Please design the outer wall beside a stair climber's right-hand track. It ties the axle ends together and backs the track's guide. Datum: x from the drive axis, y from the machine's middle, z from the tips of the track's lugs.

- Axles end at y 155, with M8 threads at (729, 60), (549, 143) and (827, 204). The last moves 10 mm along 34°.
- 16 mm shafts pass through at (719, 127) and (645, 46).
- Frame wall: outer face y 90, 6.6 mm holes at x 82, 270, 425, 580, z 47, reached only from inside. M6 stay at (706, 105).
- Guide: x 71 to 683, 60 wide about y 124, top z 29.5; 4.5 mm holes at x 105, 286, 467, 648. It pushes up with 0.9 kN anywhere.
- Cover: 5.5 mm holes at x 90, 313, 515, z 66.
- A 12 mm peg, 32 mm from (645, 46), must stop at 14° and 52°. A 3 mm spring pin sits at (619, 42).

Wet use; 300 a year.

The plate has to be a wall, a rail and a stop at once, so I fold all three from one 3 mm S235 blank, laser-cut and zinc-plated. At 300 a year that needs no press tool.

The bottom edge turns inward as a flange at z 29.5, then up as a lip to z 58 against the frame wall. The guide's 0.9 kN thus lands on a channel with a wall on each side, all the way to x 683. The 16 mm shaft at x 645 crosses the lip's line, so it passes through a 16.25 mm hole there, drilled in line with the outer wall's, and holds the lip's end. A lip that stopped short of the shaft, at x 620, would leave the last 63 mm of flange hanging from the outer wall alone: 0.9 kN at 28 mm from the fold is 25 N m, or 267 MPa in the 3 mm sheet, and S235 yields at 235 MPa. With the lip, each side carries half of the push, 0.45 kN at 28 mm, and the same sum gives 133 MPa.

Screws arrive from places where no spanner reaches the far side, so the holes for frame, guide and cover are sized for press-in nuts. These holes, and any beside a fold, are drilled after folding.

A curved slot, 12.5 mm wide, lets the peg swing and stops it at both ends. The moving axle gets a 9 mm slot with 10 mm of travel at 34°.

CAD program (FreeCAD, mm):

```python
"""Side plate right."""

import math

import FreeCAD as App
import Part
from FreeCAD import Vector

CLEAR = {3: 3.4, 4: 4.5, 5: 5.5, 6: 6.6, 8: 9, 10: 11}  # ISO 273 medium
CLINCH_HOLE = {3: 4.2, 4: 5.4, 5: 6.4, 6: 8.7}
END_PLAY = 0.5
HEEL = (729, 60)
NOSE = (827, 204)
PIVOT = (549, 143)
ROCKER = (645, 46)
LATCH = (719, 127)
STANCE = 1.1  # on a level floor the rockers lift the rear by this angle
TRACK_Y = 124
PLATE_T, INNER_Y, SIDE_Y = 3, 87, 155  # inner faces of the inner plates and of the side plates
INNER_OUT, SIDE_OUT = INNER_Y + PLATE_T, SIDE_Y + PLATE_T
RAIL_X, RAIL_Z, LIP_TOP = (71, 683), 29.5, 58
RAIL_SCREWS, RAIL_SCREW_Z = (82, 270, 425, 580), 47  # a spanner reaches each between the electrics
STRIP_SCREWS = (105, 286, 467, 648)
SIDE_TOP, SIDE_BOLT, SIDE_HOLE = 80, (706, 105), (763, 195)
TENSION_ANGLE = 34
TENSION_TRAVEL = 10
BAR_D = 16
COVER_SCREWS, COVER_SCREW_Z = (90, 313, 515), 66
ROCKER_PEG = (32, 28)
PEG_D = 12
ROCK = (-25, 13)
BIAS_PIN = (26, 190)  # radius and angle
SPRING_PIN_D = 3


def at_angle(length, angle, centre=(0, 0)):
    return centre[0] + length * math.cos(math.radians(angle)), centre[1] + length * math.sin(math.radians(angle))


BIAS_HOLE = at_angle(BIAS_PIN[0], BIAS_PIN[1] - STANCE, ROCKER)


def normals(corners):
    """For a band drawn anticlockwise round circles (x, y, r), the outward direction of each straight run. A negative r is a hollow."""
    return [math.atan2(b[1] - a[1], b[0] - a[0]) - math.acos((a[2] - b[2]) / math.dist(a[:2], b[:2])) for a, b in zip(corners, corners[1:] + corners[:1])]


def turn(before, after, r):
    return (after - before) % math.tau if r > 0 else -((before - after) % math.tau)


def arc(*points):
    return Part.Arc(*[Vector(p[0], p[1], 0) for p in points]).toShape()


def outline(*corners):
    """The face inside straight runs and arcs round the given circles; a corner with no radius is sharp."""
    corners = [(*c, 0)[:3] for c in corners]
    ways = normals(corners)
    on = lambda c, a: Vector(c[0] + c[2] * math.cos(a), c[1] + c[2] * math.sin(a), 0)
    edges = []
    for k, c in enumerate(corners):
        if c[2]:
            middle = ways[k - 1] + turn(ways[k - 1], ways[k], c[2]) / 2
            edges.append(arc(on(c, ways[k - 1]), on(c, middle), on(c, ways[k])))
        edges.append(Part.LineSegment(on(c, ways[k]), on(corners[(k + 1) % len(corners)], ways[k])).toShape())
    return Part.Face(Part.Wire(edges))


def side_sheet(face):
    """The face stood upright and given the thickness of the side plate."""
    face.Placement = App.Placement(Vector(0, SIDE_Y, 0), App.Rotation(Vector(1, 0, 0), 90))
    return face.extrude(Vector(0, PLATE_T, 0))


def peg_slot():
    """The curved slot that limits the rocker."""
    peg_r, peg_angle = ROCKER_PEG
    play = math.degrees(END_PLAY / 2 / peg_r)
    low = peg_angle - STANCE - (ROCK[1] - play)
    high = peg_angle - STANCE - (ROCK[0] + play)
    middle = (low + high) / 2
    r = (PEG_D + END_PLAY) / 2
    outer = [at_angle(peg_r + r, a, ROCKER) for a in (low, middle, high)]
    inner = [at_angle(peg_r - r, a, ROCKER) for a in (high, middle, low)]
    high_end = at_angle(r, high + 90, at_angle(peg_r, high, ROCKER))
    low_end = at_angle(r, low - 90, at_angle(peg_r, low, ROCKER))
    return Part.Face(Part.Wire([
        arc(*outer),
        arc(outer[2], high_end, inner[0]),
        arc(*inner),
        arc(inner[2], low_end, outer[0]),
    ]))


def make_side_plate_right():
    """The right side plate; its bottom edge is folded in to form the rail that the track runs under."""
    bend_top = RAIL_Z + 2 * PLATE_T
    side = side_sheet(outline((RAIL_X[0], bend_top), (RAIL_X[1], bend_top), (*HEEL, 19), (766, 96, -20), (*NOSE, 17.5), (731, 162, 30), (591, 114, -9), (*PIVOT, 13), (472, SIDE_TOP + 20, -20), (RAIL_X[0] + 6, SIDE_TOP - 6, 6)))

    # section of the rail, with the inside bend radius equal to the sheet thickness
    bend_in, bend_out = INNER_OUT + 2 * PLATE_T, SIDE_OUT - 2 * PLATE_T
    section = outline(
        (INNER_OUT, LIP_TOP), (bend_in, bend_top, 2 * PLATE_T), (bend_out, bend_top, 2 * PLATE_T), (SIDE_OUT, LIP_TOP),
        (SIDE_Y, LIP_TOP), (bend_out, bend_top, -PLATE_T), (bend_in, bend_top, -PLATE_T), (INNER_OUT + PLATE_T, LIP_TOP),
    )
    section.Placement = App.Placement(Vector(RAIL_X[0], 0, 0), App.Rotation(Vector(1, 1, 1), 120))
    rail = section.extrude(Vector(RAIL_X[1] - RAIL_X[0], 0, 0))
    plate = side.fuse(rail).removeSplitter()

    along_y = Vector(0, 1, 0)
    cuts = []
    # the rocker's axle passes through the lip and holds its end
    cuts.append(Part.makeCylinder((BAR_D + 0.25) / 2, 3 * PLATE_T, Vector(ROCKER[0], INNER_Y, ROCKER[1]), along_y))
    for (x, z), d in ((HEEL, CLEAR[8]), (PIVOT, CLEAR[8]), (LATCH, BAR_D + 0.25), (ROCKER, BAR_D + 0.25), (SIDE_BOLT, CLEAR[6]), (SIDE_HOLE, 3.5), (BIAS_HOLE, SPRING_PIN_D),
                      *[((x, COVER_SCREW_Z), CLINCH_HOLE[5]) for x in COVER_SCREWS]):
        cuts.append(Part.makeCylinder(d / 2, 3 * PLATE_T, Vector(x, SIDE_Y - PLATE_T, z), along_y))
    cuts.append(side_sheet(outline(*[(*at_angle(s * TENSION_TRAVEL / 2, TENSION_ANGLE, NOSE), CLEAR[8] / 2) for s in (-1, 1)])))
    cuts.append(side_sheet(peg_slot()))  # limits the rocker
    for x in RAIL_SCREWS:
        cuts.append(Part.makeCylinder(CLINCH_HOLE[6] / 2, 3 * PLATE_T, Vector(x, INNER_Y, RAIL_SCREW_Z), along_y))
    for x in STRIP_SCREWS:
        cuts.append(Part.makeCylinder(CLINCH_HOLE[4] / 2, 3 * PLATE_T, Vector(x, TRACK_Y, RAIL_Z - PLATE_T)))
    return plate.cut(cuts)


result = make_side_plate_right()
Part.show(result)
```
